Two of these take the current from a pair of AA cells in a toy; one touches a plus end, the other carries a minus spring. Measure x from the bay's end wall toward the cell, and z from the cell's axis.

- Wall: a T-slot, open at the bottom, 10.4 mm wide and 0.5 mm deep. Its lips are 1 mm thick, 8.2 mm apart, from z -2.9 mm up to the roof.
- Roof: z 7.5 to 8.7 mm, with a slot of 0.6 x 3.2 mm centred on x 1.65 mm.
- Plus end of the cell: a nub 5.1 mm across and 1.2 mm high. It must meet the contact between the lips.
- The minus spring is soldered on and presses with up to 4.3 N.
- A lead is soldered on above the roof.
- Current: 0.34 A rated, 1.05 A at the start.
- It goes in from below and must not drop out when the cells are changed.
- 40,000 a year.

Stamping suits 40,000 flat pieces, and 0.3 mm DC01 steel is stiff enough here because the wall backs it against the spring's 4.3 N. Nickel plating lets it solder and keeps the contact clean.

The plate is 10 mm wide, so each lip holds 0.9 mm of its edge. A pressed pip, 0.5 mm high and 3.5 mm across its top, stands out between the lips to meet the cell's nub. Its tip is 0.8 mm from the wall, behind the lips' faces at about 1.4 mm, so the flat end of a reversed cell can't touch it.

At the top the plate narrows to a 3 mm tag. The tag steps 1.5 mm away from the wall to line up with the roof's slot, and the step stops just under the roof. Once through, the tag is folded flat over the roof. That locks the piece upward and downward without a screw, and puts the tag's 1 mm lead hole where an iron can reach it.

CAD program (CadQuery, mm):

```python
"""Terminal."""

import math
import cadquery as cq

FIT = 0.1
PLAY = 0.2  # from the top of the roof to the middle of the folded tag
RIB = 1.2
BAY_R = 7.5
STRIP_T, STRIP_W, STRIP_EDGE, STRIP_FOOT = 0.3, 10, 4.4, 6.7  # contacts; their edges run so far above and below the cell's axis
PIP_D, PIP_H = 3.5, 0.5  # meets a cell's nub, or centres a spring
TAG_W = 3
TAG_R = 0.3
TAG_HOLE = 1
TAG_JOG, TAG_REACH = 1.5, 4.7  # how far from the wall it passes the roof, and ends when folded

STRIP_SHOULDER = BAY_R - FIT  # the top of a tag's jog, which stops under the roof
TAG_Z = BAY_R + RIB + PLAY  # the middle of a folded tag
FINGER_EDGE = [(TAG_W / 2, STRIP_EDGE + 1), (STRIP_W / 2, STRIP_EDGE)]  # half widths and heights, from the tag down


def contact():
    """A plate with a pip and a folded tag."""
    jog_foot = STRIP_SHOULDER - TAG_JOG
    top, under = TAG_Z + STRIP_T / 2, TAG_Z - STRIP_T / 2
    miter = STRIP_T / 2 * math.tan(math.radians(22.5))  # the jog runs at 45 degrees

    # corners of the bent strip's section, from the tag's end down the back and up the front
    back = [(TAG_JOG, top), (TAG_JOG, STRIP_SHOULDER + miter), (0, jog_foot + miter)]
    front = [
        (STRIP_T, jog_foot - miter),
        (TAG_JOG + STRIP_T, STRIP_SHOULDER - miter),
        (TAG_JOG + STRIP_T, under),
    ]
    strip = (
        cq.Workplane("XZ")
        .polyline([(TAG_REACH, top), *back, (0, -STRIP_FOOT), (STRIP_T, -STRIP_FOOT), *front, (TAG_REACH, under)])
        .close()
        .extrude(STRIP_W, both=True)
    )
    inside, outside = TAG_R, TAG_R + STRIP_T  # of a bend
    radii = [outside, inside, outside, inside, outside, inside]
    for (x, z), radius in zip(back + front, radii):
        strip = strip.edges(cq.selectors.NearestToPointSelector((x, 0, z))).fillet(radius)

    half = [(TAG_W / 2, TAG_Z + 1), *FINGER_EDGE, (STRIP_W / 2, -STRIP_FOOT)]
    finger = (
        cq.Workplane("YZ")
        .polyline([(-w, z) for w, z in half] + half[::-1])
        .close()
        .extrude(2 * TAG_REACH, both=True)
    )
    pip = (
        cq.Workplane("XY")
        .polyline([(0, 0), (0, PIP_D / 2 + PIP_H), (PIP_H, PIP_D / 2), (PIP_H, 0)])
        .close()
        .revolve(360, (0, 0, 0), (1, 0, 0))
    )
    return strip.intersect(finger).union(pip.translate((STRIP_T, 0, 0))).cut(pip)


lead_hole = (  # for the lead
    cq.Workplane("XY", origin=(TAG_REACH - TAG_HOLE, 0, TAG_Z))
    .circle(TAG_HOLE / 2)
    .extrude(STRIP_T, both=True)
)

result = contact().cut(lead_hole)
```
